When a stair chair is folded for carrying, a small swinging hook keeps its seat from sliding open; this part holds the hook's pivot on the left seat rail. With the pivot centre on the hook's mounting face as datum, the rail's flat underside is 16 mm below and runs from 27 to 44 mm outboard, while the 3 mm hook swings 2.6 to 5.6 mm outboard on a bush clamped by an M8 screw. The hook comes to rest on a surface level with the rail's underside, 20 to 26 mm behind the pivot when shut and 14 mm ahead when lifted; allow 300 N along the rail, and 300 pieces a year.

An upright ear for the pivot and a level surface for the hook's stops make an L. One fold in 3 mm S235 gives both, so no separate stops are needed.

The foot passes under the rail and overlaps it by 13 mm for welding. Its upper face is then level with the rail's underside, where the hook is to rest. It runs from 28 mm behind the pivot to 22 mm ahead, which covers both resting points.

The ear rises 13 mm above the pivot. Its 8.2 mm hole takes the M8 screw that clamps the bush.

The load acts about 23 mm inboard of the rail's edge: 300 N × 23 mm = 6.9 N m. The foot, 50 mm long and 3 mm thick, resists this in its own plane at under 6 MPa. The pivot's 17.5 mm height adds 5.3 N m of twist, about 35 MPa, which S235 takes easily. The piece is laser-cut, folded, tumbled and then coated with the frame.

The part in CadQuery (millimetres):

```python
"""Hook bracket. X runs forward, Y outboard and Z up; the pivot's axis is the Y axis, and the hook's mounting face, the brief's datum, lies at Y = 30."""

import cadquery as cq

PLATE_T = 4
PLATE_Y = 79
HANGER_SHIM = 1
RAIL_H = 32
RAIL_MID = -RAIL_H / 2
HOOK_Y = 30
HOOK_BRACKET = (-28, 22)
LUG_T = 3
BUSH_BORE = 8.2

HANGER_Y = PLATE_Y - PLATE_T - HANGER_SHIM


def make_hook_bracket():
    ear, foot = HOOK_Y - LUG_T, RAIL_MID - LUG_T
    bracket = (
        cq.Workplane("YZ", origin=(HOOK_BRACKET[0], 0, 0))
        .polyline([
            (HANGER_Y - 4, foot),
            (ear, foot),
            (ear, 13),
            (HOOK_Y, 13),
            (HOOK_Y, RAIL_MID),
            (HANGER_Y - 4, RAIL_MID),
        ])
        .close()
        .extrude(HOOK_BRACKET[1] - HOOK_BRACKET[0])
    )
    # the bend has an inside radius of LUG_T
    inside = (sum(HOOK_BRACKET) / 2, HOOK_Y, RAIL_MID)
    bracket = bracket.edges(cq.selectors.NearestToPointSelector(inside)).fillet(LUG_T)
    bracket = bracket.edges("|X and <Y and <Z").fillet(2 * LUG_T)

    bore = cq.Workplane("XZ").circle(BUSH_BORE / 2).extrude(-HOOK_Y)
    return bracket.cut(bore)


result = make_hook_bracket()
```
